Each brush head of our cleaning robot needs a pipe that wets the glass evenly over the brush's 1,300 mm. We build 400 a year.

The pipe hangs between two end plates whose inner faces are 1,368 mm apart. A plug, made to suit, closes each end and takes up 16 mm there. The nozzles are bought: flat fans of 120 degrees, 0.4 l/min at 3 bar, with an M5 thread 5 mm long, standing 11 mm out. They should point down, 10 degrees back toward the brush. Water comes through a G1/8 fitting, also with 5 mm of thread, 150 mm from the middle toward the brush's idle end, on the upper rear side, 60 degrees from upright.

When the head sinks, the pipe's axis comes down to 96 mm above the glass. One head may use 3 l/min at 3 bar, and the supply can reach 6 bar. Outdoors, with hard water.

The fans are narrowest with the head right down. With a 20 mm pipe the nozzle tips are then about 75 mm above the glass, and a 120 degree fan is 2 x 75 x tan 60° = 260 mm wide. Five would only just meet over 1,300 mm. I use six, 216 mm apart: neighbours overlap by about 44 mm, and the outer fans reach 670 mm from the middle, past the brush's 650. They use 2.4 l/min.

The wall is 5 mm thick because the nozzles and the inlet fitting screw straight into it with 5 mm of thread. That saves welding on seven bosses. The 10 mm bore would carry even the whole flow at 0.5 m/s, so pressure hardly differs from nozzle to nozzle.

The pipe is 6061 tube, sawn to 1,336 mm, which leaves 16 mm at each end for the plugs. All seven holes are tapped in one jig, so the six nozzles point the same way. The jig can't set how far round each nozzle stops: they go in with sealant, and each is turned until its slot lies along the pipe, or its fan would be too narrow. It is anodised once the plugs are welded in.

The part in build123d (millimetres):

```python
"""Spray pipe. Six M5 fan nozzles and a G1/8 inlet. From the pipe's middle, z runs toward the brush's driven end, y up and x away from the brush."""

from build123d import *

Y = Vector(0, 1, 0)
Z = Vector(0, 0, 1)
UP = (Align.CENTER, Align.CENTER, Align.MIN)
PLATE_T = 3
PITCH = {3: 0.5, 4: 0.7, 5: 0.8, 6: 1, 8: 1.25, 10: 1.5, 12: 1.75}  # ISO metric coarse
G18 = 9.73
G18_PITCH = 0.907
HOOD_END = 687
END_Z = HOOD_END - PLATE_T
GROMMET_Z = 150
PIPE_D = 20
PIPE_WALL = 5
PLUG_HEAD = 16
PIPE_END, NOZZLES, NOZZLE_PITCH = END_Z - PLUG_HEAD, 6, 216  # the fans overlap on the glass with the head right down
NOZZLE_WAY, INLET_WAY = Y.rotate(Axis.Z, 170), Y.rotate(Axis.Z, 60)


def spot(at, way=Z, side=None):
    """A place whose z runs along way, and whose x along side."""
    return Location(Plane(at, x_dir=side, z_dir=way))


def bore(at, way, d, depth):
    with Locations(spot(at, way)):
        Cylinder(d / 2, depth, align=UP, mode=Mode.SUBTRACT)


NOZZLE_Z = [(k - (NOZZLES - 1) / 2) * NOZZLE_PITCH for k in range(NOZZLES)]
PIPE_BORE = PIPE_D - 2 * PIPE_WALL
PIPE_PORTS = [*((NOZZLE_WAY, z, 5, PITCH[5]) for z in NOZZLE_Z), (INLET_WAY, -GROMMET_Z, G18, G18_PITCH)]

with BuildPart() as pipe:
    Cylinder(PIPE_D / 2, 2 * PIPE_END)
    Cylinder(PIPE_BORE / 2, 2 * PIPE_END, mode=Mode.SUBTRACT)
    for way, z, d, _ in PIPE_PORTS:
        bore((0, 0, z), way, d, PIPE_D)

result = pipe.part
```
